Something must clamp the outer rings of a ball screw's two thrust bearings in their aluminium housing. z = 0 is the upper face of the outer ring, which is 32 mm outside and 25.6 inside at its rim.

The housing's bore is 32 mm up to z = 2, then 34.5 mm, and has an M36 × 1.5 thread from z = 5.5 to its mouth at z = 15. A rubber stop covers the mouth, so nothing may stand out of it. The 16 mm screw turns through the middle at up to 800 rpm; the inner ring, 18.4 mm across, turns with it and must not be touched.

When the actuator pulls, the bearings press upward with 5.9 kN. The clamp is tightened with 25 N m from above and must come out again for a bearing change. 240 a year.

A threaded ring does this in one piece. It is turned, threaded and bored from C45 bar and blackened.

The nose is 31.8 mm in diameter and 7 long. It enters the housing's 32 mm bore and presses on the outer ring alone, since the 25 mm hole stays 3.3 mm clear of the inner ring and 4.5 mm clear of the screw.

Above the nose comes the M36 × 1.5 thread, 7 mm long with chamfered ends. About 5 mm carries fully. At a friction of 0.12 the 25 N m clamp with about 5,700 N. Even with the whole pull of 5,880 N on top, 11,600 N over half of π × 34.5 × 5 mm² is 43 MPa of shear in the aluminium; 6061-T6 yields at about 160.

The ring is 14 mm high, so it ends 1 mm below the mouth and leaves the rubber stop alone. That rules out a hexagon. Two 3 mm holes, 4 deep, take a pin spanner instead; their 29.5 mm circle lies midway between the bore and the chamfered rim.

The part in CadQuery (millimetres):

```python
"""Bearing gland."""

import cadquery as cq

LEAD_IN = 0.5
THRUST_D = 32
GLAND_THREAD = 36
GLAND_H = 14
GLAND_NOSE = 7
GLAND_PINS = 29.5
GLAND_BORE, GLAND_PIN_D, GLAND_PIN_DEPTH = 25, 3, 4


def half_section(*points):
    """The half section of a round piece, from (diameter, z) corners."""
    return cq.Workplane("XZ").polyline([(d / 2, z) for d, z in points]).close()


GLAND_OUTSIDE = [(THRUST_D - 1.2, 0), (THRUST_D - 0.2, LEAD_IN), (THRUST_D - 0.2, GLAND_NOSE), (GLAND_THREAD - 2, GLAND_NOSE), (GLAND_THREAD, GLAND_NOSE + 1),
                 (GLAND_THREAD, GLAND_H - 1), (GLAND_THREAD - 2, GLAND_H)]

result = (
    half_section(*GLAND_OUTSIDE, (GLAND_BORE, GLAND_H), (GLAND_BORE, 0))
    .revolve(360, (0, 0), (0, 1))
    .faces(">Z")
    .workplane(origin=(0, 0, GLAND_H))
    .pushPoints([(GLAND_PINS / 2, 0), (-GLAND_PINS / 2, 0)])
    .hole(GLAND_PIN_D, GLAND_PIN_DEPTH)  # for a pin spanner
)
```
